The rod of a lift actuator pushes a mower's deck crank through an 8 mm pin, and that pin needs support close to the rod. Measured outward from the crank's face, the rod's eye lies between 23 and 41 mm, and a 6 mm cheek holds the pin's far end from 44.6 mm on. The crank's own eye is 24 mm across at that place and can be welded. Peak thrust is 1,800 N, and the rod turns on the pin as the deck moves. Two are fitted to each of 800 machines a year.

Held only by crank and cheek, the pin would span 44.6 mm and bend with 1,800 x 32.1 x 12.5/44.6 = 16.2 N m, or 320 MPa in 8 mm. A sleeve that carries it almost to the rod cuts the span to 22.6 mm, the moment to 10.1 N m and the stress to about 200 MPa.

I make it 22 mm long, which leaves 1 mm beside the rod's eye. The outside is 20 mm, so a 2 mm ledge of the crank's eye remains all round for the fillet weld. The bore is 8.2 mm, and the pin goes in by hand after coating.

The piece is turned from S235 bar, which welds well to the crank. Free-cutting steel would turn faster but tends to crack in the weld.

The model, in CadQuery:

```python
"""Rod boss. Welded to the front crank; it carries the actuator's pin close to the rod's eye"""

import cadquery as cq

ROD_PIN_D = 8
PIN_PLAY = 0.2
ROD_BOSS_D, ROD_BOSS_L = 20, 22
outside = ROD_BOSS_D
bore = ROD_PIN_D + PIN_PLAY
length = ROD_BOSS_L

result = (
    cq.Workplane("XY")
    .circle(outside / 2)
    .extrude(length)
    .edges("%CIRCLE")
    .chamfer(0.3)
    .faces(">Z")
    .workplane()
    .hole(bore)
)
```
